This is the straight shank member between ankle and socket in an artificial leg. Taking its lower end as datum, it seats on a flat stop at 0 and against another at 152 mm; at each end a slit collar with a 30.04 mm bore grips 30 mm of its length. The collars must slide on by hand, turn for adjustment, then hold 50 N m by friction. It carries 3,098 N downward with a bending moment of 418 N m along its whole length, and sweat and rain drain through its middle. Other wearers need other lengths. Build 150 a year.

Friction collars that turn before locking call for a round member, and drainage calls for a hollow one. I use 7075-T6 tube, 30 mm outside with a 2.5 mm wall, so length is set by one saw cut. It is precision drawn to 30 h9, which is 29.948 to 30.000 mm, because ordinary tube can run larger than the collars' 30.04 mm bore and then wouldn't slide in.

The section modulus is 1,372 mm³ and the area 216 mm². Bending and compression give 305 + 14 = 319 MPa, against 503 for the alloy. With a 1.5 mm wall the sum would be about 482, which leaves almost nothing.

The ends are faced square, because the tube bottoms on both stops and carries the weight there. A 0.5 mm chamfer outside leads each end into its collar. The tube is anodised against sweat. There are no holes or flats, which would weaken it and fix its angle.

The model, in CadQuery:

```python
"""Pylon."""

import cadquery as cq

POST_TOP = 152
PIVOT_Z = POST_TOP
TUBE_STOP = 34
TUBE_D, TUBE_WALL, LEAD_IN = 30, 2.5, 0.5
SOCKET_Z = 347
PLATE_T = 9
PYLON_Z, PLATE_Z = PIVOT_Z + TUBE_STOP, SOCKET_Z - PLATE_T
PYLON_L = PLATE_Z - PYLON_Z

pylon = (
    cq.Workplane("XY")
    .circle(TUBE_D / 2)
    .circle(TUBE_D / 2 - TUBE_WALL)
    .extrude(PYLON_L)
    .edges(cq.selectors.RadiusNthSelector(-1))
    .chamfer(LEAD_IN)
)

result = pylon
```
